Design the lever that shuts a furnace door; 300 a year. Datum is its pivot. The pivot has a journal 7.9 mm across and 5.65 ±0.03 long under a head of 11.5. On that journal the lever shares the length with two nested wave washers, 1.0 mm together, which must keep 0.15 mm of travel so that the lever stays where it's left. A ball knob with an M8 thread sits 144 mm out, fixed from behind. A notched catch 4 mm thick takes the lever's lower edge 102 to 107 mm out; there the edge must run straight, 9 mm below the line from pivot to knob, and the notch is 7 mm wide. Users may push the knob toward the furnace with 100 N while the lever is off its catch. It's handled with gloves and runs warm.

Pushed at the knob, the lever bends over the rim of its washers, 8 mm from the pivot. A flat bar 18 × 5 mm sees 100 × 136/75 = 181 MPa there, so I use S355, which yields at 355 MPa. At 5 mm it also has 2 mm to spare in the notch.

The outline is laser-cut. Both edges run parallel to 110 mm, past the catch, then taper to 16 mm and end in a 20 mm eye with an 8.4 mm hole for the knob's screw.

The journal leaves 5.65 − 1.0 − 0.15 = 4.5 mm for the lever. Rolled plate varies by more than the washers' travel, so its own thickness can't set this. A 12 mm spot face under the pivot's head brings it to 4.5 ±0.05. The 8 mm hole is drilled, faced and reamed in one set-up, measured from the face that bears on the washers. Then the lever is tumbled and chrome-plated.

The model, in CadQuery:

```python
"""Latch lever. Spot-faced to size from its back, so that a thick or thin sheet leaves the wave washers the same travel."""

import cadquery as cq

LEVER_W = 18
LEVER_TIP_W = 16
LEVER_EYE = 20
LEVER_T = 5
LEVER_TAIL = 14
LEVER_ARM = 144
PIVOT_X = 36
PIVOT_D = 8
SPOT_FACE, LEVER_LAND = 12, 4.5  # the seat of the pivot's head, and the lever's thickness under it
KNOB_THREAD = 8
CATCH_X = 142
CATCH_T = 4
CLEAR = {2.9: 3.4, 3: 3.4, 3.5: 4, 4: 4.5, 4.2: 4.8, 5: 5.5, 8: 8.4}

taper = CATCH_X - PIVOT_X + CATCH_T
half = [(-LEVER_TAIL, LEVER_W / 2), (taper, LEVER_W / 2), (LEVER_ARM, LEVER_TIP_W / 2)]

eye = cq.Workplane("XY").center(LEVER_ARM, 0).circle(LEVER_EYE / 2).extrude(LEVER_T)
lever = (
    cq.Workplane("XY")
    .polyline([(x, -y) for x, y in half] + half[::-1])
    .close()
    .extrude(LEVER_T)
    .edges("|Z and <X")
    .fillet(2)
    .union(eye)
    .faces(">Z")
    .workplane(origin=(0, 0, 0))
    .cboreHole(PIVOT_D, SPOT_FACE, LEVER_T - LEVER_LAND)
    .pushPoints([(LEVER_ARM, 0)])
    .hole(CLEAR[KNOB_THREAD])
)

result = lever
```
